- Shapes the melt of a granule-fed printer into a bead of about 0.8 mm², at up to 200 mm/s.
- Datum: lower end face of the barrel, on its vertical axis.
- Barrel: M8 thread from the end face up to 12.7 mm, where the 18 mm bore's cone begins. The end face is ground and 24 mm across.
- Shroud: its underside is 6.5 mm below the datum. The tip must stand at least 5 mm lower than that.
- Melt at up to 420 °C and 100 bar, some of it glass-filled. It mustn't leak along the thread.
- Users swap it hot, with an ordinary socket spanner from below.
- 300 a year.

At 420 °C no soft seal lasts, so the nozzle seals metal to metal. A ground shoulder meets the barrel's end face, and a 2.5 mm relief behind it lets the thread pull it fully home. At 100 bar the melt pushes on the M8 thread with only 10 × 50 = 500 N.

Glass fibres would wear brass, so it is O1 tool steel, turned from hexagon bar, hardened and drawn above its working heat, then blackened. The hexagon is 12 mm across flats.

The threaded end is 12 mm long and stops 0.7 mm short of the barrel's cone, which leaves little room for melt to sit and char. A 3 mm way leads down to an orifice of 1 mm diameter and 2 mm length. For melt of 300 Pa s at 160 mm³/s that costs about 40 bar.

The tip stands 14 mm below the barrel, 7.5 mm clear of the shroud. Its 45° cone ends in a flat 2.4 mm wide that smooths the bead.

CAD program (FreeCAD, mm):

```python
"""Nozzle. Zero at its tip, on the axis, with Z up; the brief's datum, the barrel's end face, is at z = 14."""

import math

import FreeCAD as App
import Part
from FreeCAD import Vector

BARREL_Z = 14
NOZZLE_AF, NOZZLE_BORE, NOZZLE_THREAD, NOZZLE_RELIEF, MELT_WAY, NOZZLE_CONE = 12, 1, 12, (6.2, 2.5), (3, 2.6), [(1.2, 0), (7.2, 6)]


def turned(points):
    """A profile of (radius, z) turned about Z."""
    corners = [Vector(r, 0, z) for r, z in points]
    profile = Part.Face(Part.makePolygon(corners + corners[:1]))
    return profile.revolve(Vector(0, 0, 0), Vector(0, 0, 1), 360)


top, (relief, width), (melt, floor) = BARREL_Z + NOZZLE_THREAD, NOZZLE_RELIEF, MELT_WAY

corner_radius = NOZZLE_AF / 2 / math.cos(math.radians(30))
hexagon = [Vector(corner_radius * math.cos(math.radians(60 * i)), corner_radius * math.sin(math.radians(60 * i)), 0)
           for i in range(6)]
part = Part.Face(Part.makePolygon(hexagon + hexagon[:1])).extrude(Vector(0, 0, top))
part = part.common(turned([
    (NOZZLE_BORE / 2, 0), *NOZZLE_CONE, (NOZZLE_CONE[1][0], BARREL_Z), (relief / 2, BARREL_Z), (relief / 2, BARREL_Z + width),
    (4, BARREL_Z + width), (4, top - 0.8),
    (3.2, top), (melt / 2, top), (melt / 2, floor), (NOZZLE_BORE / 2, floor - 0.6)]))

result = part.removeSplitter()
Part.show(result)
```
